This is the fixed part of a drone's rotor motor: it carries stator and bearings and stands on the motor block. Heights are from the block's flat top.

- Block: four M6 screws from below at x = ±26, y = ±46.5, reaching 10.5 mm in.
- Bearings, 20 x 42 x 12: the lower at 16 to 28, the upper at 52 to 64, with a 2 mm wave washer under its outer ring.
- Stator: 50.05 mm bore, 30 high, bonded on with its underside at 28.
- The turning magnet ring is 148 mm across, with its underside at 22.
- Three 6 mm leads go down at x = 36, y = -7.5, 0 and 7.5, through a grommet.

The rotor lifts with 570 N, and that must go through the lower bearing. Peak torque is 40 N m. Rain and spray get in and must run out. 8,000 a year.

At 8,000 a year a die-cast A380 base pays for its die, and only the faces that matter are turned.

A central tower, turned to 50 mm, takes the stator on a shoulder at 28. Peak torque puts 40,000 / (25 × 4,712) = 0.34 MPa on the bond.

The lower bearing is pressed into a 41.98 mm seat from below, up to a shoulder with a 38 mm bore. Lift pushes it against that shoulder with only 2.3 MPa. The upper seat is 42.02 mm, so its ring can slide on the wave washer as the motor warms up. A 4 mm wall remains round it.

The floor is 4 mm thick, with bosses for the M6 threads and an 11 x 25 mm slot for the leads. A thin rim rises to 20, 2 mm below the magnet ring and equally wide, which keeps out most spray. Twenty slots in the floor let out the rest.

CAD program (FreeCAD, mm):

```python
"""Motor base. The block's flat top, from which the brief counts heights, lies at z = 50."""

import math

import FreeCAD as App
import Part
from FreeCAD import Vector

Z = Vector(0, 0, 1)
SIDES = (-1, 1)
TAP_DRILL = {3: 2.5, 4: 3.3, 5: 4.2, 6: 5, 8: 6.8, 10: 8.5}


def tan(degrees):
    return math.tan(math.radians(degrees))


def corners(u, v, at=(0, 0)):
    return [(at[0] + i * u, at[1] + j * v) for i in SIDES for j in SIDES]


def rect(width, height, radius, x, z):
    u, v = width / 2 - radius, height / 2 - radius
    centres = [(x + u, v), (x - u, v), (x - u, -v), (x + u, -v)]
    arcs = [Part.makeCircle(radius, Vector(cx, cy, z), Z, 90 * i, 90 * i + 90) for i, (cx, cy) in enumerate(centres)]
    edges = []
    for arc, following in zip(arcs, arcs[1:] + arcs[:1]):
        edges += [arc, Part.makeLine(arc.Vertexes[-1].Point, following.Vertexes[0].Point)]
    return Part.Wire(edges)


def slot(width, height, radius, x, start, end, draft):
    """A rounded slot centred on the X axis, narrowing by the draft from start to end."""
    inset = abs(end - start) * tan(draft)
    return Part.makeLoft([rect(width, height, radius, x, start),
                          rect(width - 2 * inset, height - 2 * inset, radius - inset, x, end)], True, True)


def disc(diameter, start, end, at=(0, 0), draft=0):
    """A round pad along Z, narrowing by the draft from start to end."""
    radius, length = diameter / 2, abs(end - start)
    foot, way = Vector(at[0], at[1], start), Vector(0, 0, end - start)
    if draft:
        return Part.makeCone(radius, radius - length * tan(draft), length, foot, way)
    return Part.makeCylinder(radius, length, foot, way)


def spin(profile):
    """Revolves a profile of (radius, z) points about Z."""
    points = [Vector(x, 0, z) for x, z in profile]
    return Part.Face(Part.makePolygon(points + points[:1])).revolve(Vector(0, 0, 0), Z, 360)


def drill(at, d, depth, tap):
    """A tapped hole going up from a point."""
    r = TAP_DRILL[d] / 2
    tool = spin([(0, 0), (d / 2, 0), (d / 2, tap), (r, tap), (r, depth), (0, depth + r / tan(59))])
    return tool.translated(Vector(*at))


BLOCK_TOP = 50
MOTOR_SCREWS = corners(26, 46.5)
LEAD_SLOT = (35, 25)  # x, 1 mm short of the slot's middle, and the slot's width along y
MOTOR_D, RIM_Z, BASE_FLOOR = 148, 70, 4
BEARING = (20, 27, 42, 12)  # 6004-2RS C3: bore, inner ring, outside, width
BEARING_SEAT, FLOATING_SEAT = BEARING[2] - 0.02, BEARING[2] + 0.02  # N7 below, where the thrust is taken; G7 above
WAVE_WASHER = (35, 41, 0.4, 2)  # under the upper outer ring, 3.5 high when free: bore, outside, thickness, fitted height
LOW_BEARING, TOWER_TOP, TOWER_D = 66, 114, 50
STACK_Z = 78
BASE_HOLES = [((x, y, BLOCK_TOP), 6, 18, 16) for x, y in MOTOR_SCREWS]
cast = False

r, seat, floor = MOTOR_D / 2, BEARING_SEAT / 2, BLOCK_TOP + BASE_FLOOR
low, high, raw = LOW_BEARING + BEARING[3], TOWER_TOP - BEARING[3] - WAVE_WASHER[3], BLOCK_TOP - 0.5

base = spin([(seat - 0.3, raw), (r - 3, raw), (r - 0.6, floor), (r, RIM_Z), (r - 2.8, RIM_Z), (r - 3.6, floor + 1.5), (r - 5, floor), (29, floor), (27.6, floor + 1.5), (27.2, STACK_Z + 0.5),
             (25.8, STACK_Z + 0.5), (25.4, TOWER_TOP + 0.5), (seat - 0.4, TOWER_TOP + 0.5), (seat - 0.7, high + 0.5), (19.3, high + 0.5), (19, low - 0.5), (seat - 0.7, low - 0.5)])
base = base.multiFuse([disc(13.5, floor, floor + 10, at, 2) for at in MOTOR_SCREWS]).removeSplitter()
base = base.cut([disc(4.5, floor + 10, raw, at, 1) for at in MOTOR_SCREWS])
base = base.cut(slot(11, LEAD_SLOT[1], 4, LEAD_SLOT[0] + 1, floor, raw, 3))
air_slot = slot(5.5, 13, 2, 64.5, floor, raw, 3)
base = base.cut([air_slot.rotated(Vector(0, 0, 0), Z, 18 * k + 9) for k in range(20)])  # air and drain slots
if not cast:
    base = base.cut(disc(2 * MOTOR_D, BLOCK_TOP, raw))
    base = base.cut(disc(60, TOWER_TOP, TOWER_TOP + 1))
    base = base.cut(disc(60, STACK_Z, TOWER_TOP).cut(disc(TOWER_D, STACK_Z, TOWER_TOP)))
    base = base.cut(disc(2 * seat, raw, low))
    base = base.cut(disc(FLOATING_SEAT, TOWER_TOP, high))
    base = base.cut([drill(*hole) for hole in BASE_HOLES])

result = base.removeSplitter()
Part.show(result)
```
